Each of two carriages carries a saw and a feeler on a level shelf. Make one piece for both; the second is used upside down. Datum: the carriage plate's upright face, x outward, y along the feed.

The plate offers M8 screws at y −8, −28 and −48 and 6 mm dowels at y 6 and −62, standing 10 out. It ends at y −70. On the first carriage a screw of the plate's own stands 14 out at y 20, 12.8 below the shelf's mid-height, with a washer 20 wide. The feeler, 16 thick, sits at x 140 to 156, with M8 threads at y −24 and −55. It must move 1 mm either way in y by a setting pin at y −39.5, whose head is 10 wide and 7.8 deep. The 4 kg saw's foot pivots on a 94 mm radius about the cut at x 130, y 55, and swings 15 degrees under one M8 at radius 113, which stands at x 75, y −44 for the square cut and swings toward the plate. A switch flag needs M5 threads at x 60, y −71 and −130.

The feeler takes 550 N along y and 308 N upright, at x 148, y 55 and 106 from its seat, or 122 on the second carriage. 600 a year.

The upright 308 N at 148 mm decides the joint: 45.6 N·m, prying about the edge of a 16 mm shelf, pulls 45.6/0.008 = 5.7 kN, or 1.9 kN on each of three M8. The 550 N acts with it: 81.4 N·m, prying about the plate's end at y −70, adds 0.8 kN to the screw at y −8, which makes 2.7 kN. That is comfortable. The two loads also twist the joint, on the second carriage by at most 550 × 0.130 + 308 × 0.083 = 97 N·m, or 1.4 kN on each of two dowels 68 mm apart, which is light. The threads go into the shelf's edge and leave 4 mm on each side. Two dowels hold it square, so it is never set again.

The shelf is milled from 20 mm 6061 plate, which leaves room for a pad 3 mm high. The pad's round edge is the saw's pivot, and its straight edge, at x 140, guides the feeler. The arc slot ends at the square cut and at 15 degrees, so the fitter needs no scale for those two.

The feeler's screw holes are slots 2 mm longer than wide. The setting pin's head gets a cross pocket 10 wide and 8 deep, with an 8 mm hole through it for the screwdriver. The head can't drop out through that.

CAD program (CadQuery, mm):

```python
"""Shelf."""

import math
import cadquery as cq

THREAD = {3: (0.5, 2.5, 3.4), 5: (0.8, 4.2, 5.5), 6: (1, 5, 6.6), 8: (1.25, 6.8, 9), 10: (1.5, 8.5, 11)}
RUN_OUT = 3  # pitches drilled past a blind thread
DOWEL, DOWEL_SLIP = 6, 0.02  # ISO 2338 m6, pressed into one piece; the other's hole is this much wider
SHELF_SCREWS = (-8, -28, -48)
SHELF_THREAD = 18
SHELF_DOWELS, SHELF_DOWEL_DEPTH = (6, -62), 10
SHELF_THICK, SHELF_WIDTH, SHELF_REACH = 16, 124, 156
SHELF_NOSE, SHELF_TAIL, SHELF_EAR, SHELF_NECK, SHELF_BEVEL = 22, -142, -68, 12, 13
FLAG_HOLES = [(-60, -71), (-60, -130)]  # M5; they stay empty in the lower shelf
CUT_X, CUT_Y = -130, 55
SHELF_PAD, SHELF_PAD_RADIUS = 3, 94
MOTOR_SLOT_RADIUS, SQUARE_CUT, BEVEL_RANGE = 113, -61, 15  # the slot's ends are the square cut and the full bevel
FEELER_SCREWS = (-24, -55)
SETTING_THROW = 1
SETTING_HEAD = 10
SETTING_DEPTH = 8
SETTING_ACCESS = 8
FEELER_THICK = 16


def drill_depth(d, thread):
    return math.ceil(thread + RUN_OUT * THREAD[d][0])


def clearance(d):
    return THREAD[d][2]


def edge_bores(places, d, depth):
    """Bores into the carriage plate's side of the shelf, at these y."""
    return cq.Workplane("YZ").pushPoints([(y, 0) for y in places]).circle(d / 2).extrude(-depth)


def swing(radius, angle):
    """A point on an arc about the cut."""
    a = math.radians(angle)
    return CUT_X + radius * math.cos(a), CUT_Y + radius * math.sin(a)


FEELER_X, SETTING_Y = FEELER_THICK / 2 - SHELF_REACH, sum(FEELER_SCREWS) / 2
FEELER_HOLES = [(FEELER_X, y) for y in FEELER_SCREWS]
SETTING_AT = (FEELER_X + SETTING_THROW / 2, SETTING_Y)


def make_shelf():
    """The saw motor's shelf. The upper carriage has the same one, turned over.

    x = 0 is the carriage plate's face and the shelf reaches toward -x, so the brief's x is negative here. z = 0 is mid-thickness, without the pad.
    """
    half, inner = SHELF_THICK / 2, FEELER_THICK - SHELF_REACH
    plan = [(0, SHELF_NOSE), (-SHELF_REACH, SHELF_NOSE, 1), (-SHELF_REACH, SHELF_EAR, 1), (-SHELF_WIDTH, SHELF_EAR, SHELF_NECK),
            (-SHELF_WIDTH, SHELF_TAIL, 1), (0, SHELF_TAIL)]
    shelf = cq.Workplane("XY").workplane(offset=-half).polyline([c[:2] for c in plan]).close().extrude(SHELF_THICK)
    for x, y, radius in (c for c in plan if len(c) > 2):
        shelf = shelf.edges("|Z").edges(cq.selectors.NearestToPointSelector((x, y, 0))).fillet(radius)

    pad = (
        cq.Workplane("XY", origin=(CUT_X, CUT_Y, half))
        .circle(SHELF_PAD_RADIUS)
        .extrude(SHELF_PAD)
        .intersect(
            cq.Workplane("XY", origin=(inner, SHELF_NOSE - SHELF_REACH, half))
            .box(SHELF_REACH, SHELF_REACH, SHELF_PAD, centered=False)
        )
    )
    shelf = shelf.union(pad)

    bevel = [(SHELF_NOSE - SHELF_BEVEL, -half), (SHELF_NOSE, -half), (SHELF_NOSE, SHELF_BEVEL - half)]
    shelf = shelf.cut(cq.Workplane("YZ").polyline(bevel).close().extrude(-SHELF_REACH))  # clears the carriage plate's own screw at y 20

    outside = MOTOR_SLOT_RADIUS + clearance(8) / 2
    inside = MOTOR_SLOT_RADIUS - clearance(8) / 2
    middle, full = SQUARE_CUT + BEVEL_RANGE / 2, SQUARE_CUT + BEVEL_RANGE
    motor_slot = (
        cq.Workplane("XY")
        .workplane(offset=-SHELF_THICK)
        .moveTo(*swing(outside, SQUARE_CUT))
        .threePointArc(swing(outside, middle), swing(outside, full))
        .tangentArcPoint(swing(inside, full), relative=False)
        .threePointArc(swing(inside, middle), swing(inside, SQUARE_CUT))
        .tangentArcPoint(swing(outside, SQUARE_CUT), relative=False)
        .close()
        .extrude(2 * SHELF_THICK)
    )
    through = cq.Workplane("XY").workplane(offset=-SHELF_THICK)
    flag_holes = through.pushPoints(FLAG_HOLES).circle(5 / 2).extrude(2 * SHELF_THICK)
    feeler_slots = (
        through.pushPoints(FEELER_HOLES)
        .slot2D(2 * SETTING_THROW + clearance(8), clearance(8), 90)
        .extrude(2 * SHELF_THICK)
    )
    setting_access = through.pushPoints([SETTING_AT]).circle(SETTING_ACCESS / 2).extrude(2 * SHELF_THICK)
    shelf = shelf.cut(motor_slot).cut(flag_holes).cut(feeler_slots).cut(setting_access)

    setting_head = (
        cq.Workplane("XY", origin=(*SETTING_AT, half))
        .slot2D(2 * SETTING_THROW + SETTING_HEAD, SETTING_HEAD)
        .extrude(-SETTING_DEPTH)
    )
    return (
        shelf.cut(setting_head)
        .cut(edge_bores(SHELF_DOWELS, DOWEL + DOWEL_SLIP, SHELF_DOWEL_DEPTH + 1))
        .cut(edge_bores(SHELF_SCREWS, 8, SHELF_THREAD))
        .cut(edge_bores(SHELF_SCREWS, THREAD[8][1], drill_depth(8, SHELF_THREAD)))
    )


result = make_shelf()
```
